- Holds the port end of an electronics shelf to the inside of an aircraft's thin, curved nose wall.
- Datum: the aircraft's middle plane, at the height of the shelf's underside.
- Shelf: its screw, a 2.9 mm tapping screw 9.5 long, comes down 57 mm from the middle plane. The shelf's end reaches 63 mm.
- Wall: its inner face lies about 79.5 mm out and curves inward above. It has two 3.2 mm holes on the same cross-section, about 4.5 mm below and 10.5 mm above the datum, for the same kind of screw from outside.
- Above: the rim of a hatch, which stays at least 18 mm above the datum.
- Load: 4 N down at the shelf screw in a hard landing.
- 0 to 40 °C, behind a wall in full sun.
- Yearly need: 200.

One face has to follow a doubly curved wall, and only 200 are wanted, so I print the bracket in ASA, which stays firm behind a sun-heated skin. The outer face is the wall's own curve, set in by 0.15 mm for glue.

The rest is an arm and an upright, 14 mm long fore and aft. The arm runs in to 52 mm from the middle plane, 5 mm past the shelf screw, and is about 10 mm deep there, so the screw has its full thread. It deepens to 13 mm at the upright. With 4 N acting 9 mm out, the bending is only 36 N mm.

The upright starts 66 mm out, 3 mm clear of the shelf's end, and rises 17 mm above the seat, so both wall screws find solid plastic. All three pilot holes are 2.4 mm across. The wall screws' are about 9 deep, and the shelf screw's just runs out through the arm's underside.

The part in build123d (millimetres):

```python
"""Port shelf bracket, in the aircraft's axes: x to port from the middle plane, y aft from the nose, z up. The brief's datum lies at z = 36."""

import math
from bisect import bisect
from functools import cache
from build123d import *

HULL_WALL = 1.2
SEAM = 0.08  # half the glue line between two shells
BOND = 0.15
HULL = [(0, 7, -6, 7, 0.5, 2, 2), (5, 17, -10, 19, 3, 2.1, 2.2), (15, 29, -14, 32, 5, 2.2, 2.4), (35, 44, -21, 49, 9, 2.3, 2.6),
        (65, 59, -29, 67, 14, 2.5, 2.9), (105, 72, -36, 84, 20, 2.7, 3.2), (155, 82, -42, 99, 26, 2.9, 3.4),
        (220, 89, -45, 112, 32, 3.2, 3.5), (300, 92, -46, 121, 38, 3.7, 3.5), (390, 92, -45, 125, 44, 4.2, 3.5),
        (470, 91, -43, 124, 48, 4.2, 3.4), (545, 88, -40, 119, 50, 3.9, 3.3), (620, 82, -35, 111, 50, 3.4, 3.1),
        (700, 69, -23, 100, 50, 2.8, 2.7), (770, 53, -4, 90, 51, 2.4, 2.3), (815, 38, 13, 83, 51, 2.1, 2.1),
        (835, 27.1, 23.9, 78.1, 51, 2, 2), (842, 27, 24, 78, 51, 2, 2)]
HULL_STATIONS = [0, 2, 5, 10, 17, 26, 38, 55, 78, 105, *range(140, 790, 40), 802, 816, 826, 833, 838, 842]
HULL_DRAFT = 1.5
RIM_FOOT = 54
SHELF_Z = 36
SHELF_Y = 149
SHELF_SCREW_X = 57
SIDE_SCREW_ANGLES = (5, 17)
BOOM_Z = 56
BOOM = [(y, half, low, high, BOOM_Z, above, below) for y, half, low, high, above, below in [
    (56, 5, 52, 58.5, 2, 2), (60, 12, 48, 60, 2, 2), (72, 23, 43, 62.5, 2.1, 2.1), (95, 33, 39, 65, 2.4, 2.3), (125, 37, 37, 65.5, 2.5, 2.4),
    (152, 35, 37, 66, 2.6, 2.5), (190, 28, 37, 72, 2.7, 2.6), (250, 21, 37, 75, 3, 2.8), (318, 20, 39, 76, 3.6, 2.8), (332, 20, 39, 78, 4, 2.8),
    (372, 20, 40, 91, 5, 2.8), (420, 20, 41, 93, 5, 2.8), (570, 20, 43, 93, 5, 2.8), (620, 20, 44, 86, 4.2, 2.8), (680, 20, 44, 80, 3.2, 2.8),
    (760, 21, 45, 78, 3, 2.8), (830, 30, 46, 77, 2.8, 2.6), (882, 35, 47, 77, 2.8, 2.5), (920, 31, 47, 77, 2.6, 2.4), (970, 20, 46, 75, 2.5, 2.1),
    (1025, 14, 46, 74, 2.5, 2)]]
CUT, KEEP = Mode.SUBTRACT, Mode.INTERSECT


def along(table, u):
    """A table's row at u, on curves that pass through its rows and never overshoot them."""
    k = min(max(bisect([row[0] for row in table], u) - 1, 0), len(table) - 2)
    h = table[k + 1][0] - table[k][0]
    t = (u - table[k][0]) / h

    def slope(i, c):
        (p, a), (q, b) = [((table[j + 1][c] - table[j][c]) / (table[j + 1][0] - table[j][0]), table[j + 1][0] - table[j][0])
                          for j in (max(i - 1, 0), min(i, len(table) - 2))]
        return 3 * (a + b) / ((a + 2 * b) / p + (2 * a + b) / q) if p * q > 0 else 0

    return [(1 + 2 * t) * (1 - t) ** 2 * table[k][c] + t * (1 - t) ** 2 * h * slope(k, c) + t * t * (3 - 2 * t) * table[k + 1][c]
            + t * t * (t - 1) * h * slope(k + 1, c) for c in range(1, len(table[0]))]


def pod_surface(table, y, angle):
    """A point of the fuselage or a boom at y, by its angle from +x toward +z."""
    half, low, high, mid, above, below = along(table, y)
    c, s = math.cos(math.radians(angle)), math.sin(math.radians(angle))
    n = above if s > 0 else below
    r = (abs(c) ** n + abs(s) ** n) ** (-1 / n)
    lean = abs(half * r * c) * math.tan(math.radians(HULL_DRAFT)) if table is HULL else 0
    waist = abs(r * s) * (high - mid if s > 0 else mid - low) * math.tan(math.radians(HULL_DRAFT)) if table is BOOM else 0
    return Vector((half - waist) * r * c, y, mid + r * s * ((high - mid if s > 0 else mid - low) - lean))


def pod_normal(table, y, angle):
    ahead, behind, before, after = (pod_surface(table, y + a, angle + b) for a, b in ((-0.2, 0), (0.2, 0), (0, -0.2), (0, 0.2)))
    return (behind - ahead).cross(after - before).normalized()


def pod_point(table, y, angle, inset=0.0):
    """The same point of the surface that lies inset under the skin."""
    normal = pod_normal(table, y, angle) if inset else Vector()
    return pod_surface(table, y, angle) - Vector(normal.X, 0, normal.Z) * inset / (1 - normal.Y ** 2)


def on_skin(table, y, angle):
    """A place on the skin, with z pointing out of it."""
    return seat(pod_surface(table, y, angle), pod_normal(table, y, angle))


def halved(stations):
    """The stations, with one more between each two."""
    return sorted([*stations, *((a + b) / 2 for a, b in zip(stations, stations[1:]))])


def faired(rows, tolerance=0.05):
    """A solid under a smooth surface through rows of points; each row is flat, and all rows start and end on one plane."""
    skin = Face.make_surface_from_array_of_points(rows, tol=tolerance, min_deg=3, max_deg=3)
    ends = [skin.edges().sort_by_distance(row[len(row) // 2])[0] for row in (rows[0], rows[-1])]
    chords = [Edge.make_line(end @ 0, end @ 1) for end in ends]
    rims = [edge for edge in skin.edges() if edge not in ends]
    return Solid(Shell([skin, Face(Wire(rims + chords)), *(Face(Wire(pair)) for pair in zip(ends, chords))]))


@cache
def hull_half(inset=0.0, past=0.0):
    """The port half of the fuselage as a solid, reaching past the middle plane and the ends."""
    rows = [[pod_point(HULL, y, -90 + 4.5 * k, inset) for k in range(41)] for y in halved(HULL_STATIONS)]
    for row in rows:
        row[0].X = row[-1].X = SEAM - past
    for first, last in zip(rows[0], rows[-1]):
        first.Y, last.Y = first.Y - past, last.Y + past
    return faired(rows)


def pins(places, d, z0, z1):
    """A cylinder from z0 to z1 at each place: holes, bosses, studs."""
    return [(place if isinstance(place, Location) else Pos(*place)) * Solid.make_cylinder(d / 2, z1 - z0, Plane.XY.offset(z0)) for place in places]


def seat(origin, z=(0, 0, 1), x=None):
    return Plane(origin, x_dir=x, z_dir=z).location


SIDE_SCREWS = [on_skin(HULL, SHELF_Y, angle) for angle in SIDE_SCREW_ANGLES]

with BuildPart() as bracket:
    with BuildSketch(Plane.XZ.offset(-SHELF_Y)):
        Polygon((SHELF_SCREW_X - 5, SHELF_Z), (SHELF_SCREW_X - 5, SHELF_Z - 9), (66, 23), (90, 23), (90, RIM_FOOT - 1), (66, RIM_FOOT - 1), (66, SHELF_Z), align=None)
    extrude(amount=7, both=True)
    add(hull_half(HULL_WALL + BOND), mode=KEEP)
    add(pins([*SIDE_SCREWS, (SHELF_SCREW_X, SHELF_Y, SHELF_Z)], 2.4, -10.5, 0), mode=CUT)

result = bracket.part
```
